A child tightens this piece with two fingers to draw a clamp plate onto a robot's pen, with about 40 N along the axle. It runs on a cross-shaped axle, 4.7 mm over four arms 1.8 mm wide, threaded at 60° with a pitch of 1.058 mm and a root of 3.6 mm, and bears on the 6.9 mm rim of a 4.9 mm hole. From that bearing face, a rubber band passes 4.9 mm away, and a neighbouring pin with a 6 mm collar stands 8 mm to the side; the clamp is reset often, indoors, and 200,000 nuts are needed a year.

A full internal thread would need an unscrewing core. I use one turn of 350° instead: the pins of cavity and core meet along it and draw out straight, which keeps the mould simple at this number.

One turn is enough. The thread touches only the four arms, so finger force shears it at about 40 / (4 x 1.8 x 0.8) = 7 MPa, low for tough PA6. A play of 0.1 mm lets it run over the gaps between the arms.

The outside is 7.2 mm, which covers the hole's rim and leaves 1.4 mm to the pin's collar. Twenty small flutes give the fingers a hold. At 3.8 mm long, the nut stays 1.1 mm clear of the band.

Both mouths of the bore are chamfered by 0.3 mm to start it on the axle.

CAD program (CadQuery, mm):

```python
"""Nut."""

import math
import cadquery as cq

AXLE_D = 4.7  # runs in the clamp plate's hole with 0.2 of play
SLIP_GAP = 0.05  # on each face of a cross hole or other slip fit
LEAD_IN = 0.3
HALF_L = 3.8  # length of the nut
NUT_D = 7.2
NUT_RIBS = 20
NUT_FLUTE_D = 0.6
THREAD_PITCH = 1.058  # 3/16 in x 24, moulded all along the axle
THREAD_ROOT_D = 3.6
THREAD_PLAY = 0.1  # at the root, and between the flanks
NUT_WRAP = 350


def winding(section, lead, degrees=360):
    """A half section (radius, height), wound right-handed about z from the +x axis."""
    turn = cq.Wire.makeHelix(lead, lead * degrees / 360, section[0][0])
    return cq.Workplane("XZ").polyline(section).close().sweep(turn, isFrenet=True)


def thread_section(play=0):
    """The 60 degree groove of the threaded axle or, less the play, the ridge of its nut."""
    radii = (THREAD_ROOT_D / 2 + play, AXLE_D / 2 + SLIP_GAP + play)
    inner, outer = (THREAD_PITCH / 8 + (r - THREAD_ROOT_D / 2) * math.tan(math.radians(30)) - play / 2 for r in radii)
    return [(radii[0], -inner), (radii[1], -outer), (radii[1], outer), (radii[0], inner)]


ridge = (
    winding(thread_section(THREAD_PLAY), THREAD_PITCH, NUT_WRAP)
    .rotate((0, 0, 0), (0, 0, 1), (360 - NUT_WRAP) / 2)
    .translate((0, 0, (HALF_L - THREAD_PITCH) / 2))  # where that turn begins
)

result = (
    cq.Workplane("XY")
    .circle(NUT_D / 2)
    .circle(AXLE_D / 2 + SLIP_GAP)
    .extrude(HALF_L)
    .polarArray(NUT_D / 2, 180 / NUT_RIBS, 360, NUT_RIBS)
    .circle(NUT_FLUTE_D / 2)
    .cutThruAll()
    .edges("%CIRCLE")
    .filter(lambda edge: edge.IsClosed())
    .chamfer(LEAD_IN)
    .union(ridge)
)
```
